Cables and water hoses enter a robot's cast base through a flat 3 mm steel plate on its side. The joint between plate and casting has to keep out dust and splashed water, to IP54.

Everything is centred on the opening in the casting, which is 210 x 90 mm with 14 mm corner radii. Round it is a milled recess, 227 x 107 mm, 1.5 mm deep, with 10.5 mm corner radii. The plate, 258 x 136 mm, covers the recess and is drawn down by four M6 screws outside it, 236 mm apart along the plate and 114 mm across, until it meets the casting's face metal to metal. It comes off now and then for service, and the seal should survive that. Some oil and grease may reach it. 400 a year.

At the screws the plate stops on metal, so there the recess fixes how far the seal is squeezed, however hard they are turned. Sponge 3 mm thick in a 1.5 mm recess is pressed to half: enough to follow small unevenness, and to leave some squeeze where the plate bows.

Between the screws only the plate's own stiffness holds the seal down, so the frame is soft closed-cell NBR sponge. Solid rubber 2 mm thick, pressed by a quarter in the same recess, pushes back with at least 1 MPa, which is 16 N on each millimetre of the plate's length from the two long bands. Over 236 mm that would bow the 3 mm plate by 10 mm, and 0.5 mm is enough to undo the whole squeeze. The sponge, pressed to half, pushes back with only about 0.1 MPa. The plate then bows by about 1 mm at most, and at least 0.5 mm of squeeze is left midway between the screws.

The outline is 226 x 106 mm, half a millimetre inside the recess on each side, with 11 mm corners that clear the cutter's radius. The window matches the opening, which leaves a band 8 mm wide. Sponge takes up most of the squeeze in its own cells and spreads little, and the band's inner edge is open to the window.

NBR stands oil and grease. A steel-rule die cuts the frame from sheet in one stroke, and such a die is cheap enough for 400 a year.

CAD program (CadQuery, mm):

```python
"""Gland gasket."""

import cadquery as cq

SIDE_WINDOW = (210, 90)
SPONGE_T = 3  # the gland gasket is soft closed-cell NBR sponge, pressed to half in a recess 1.5 deep
GASKET_W = 8
SIDE_GASKET = tuple(u + 2 * GASKET_W for u in SIDE_WINDOW)

window = cq.Workplane("XY").rect(*SIDE_WINDOW).extrude(SPONGE_T).edges("|Z").fillet(14)

result = (
    cq.Workplane("XY")
    .rect(*SIDE_GASKET)
    .extrude(SPONGE_T)
    .edges("|Z")
    .fillet(11)
    .cut(window)
)
```
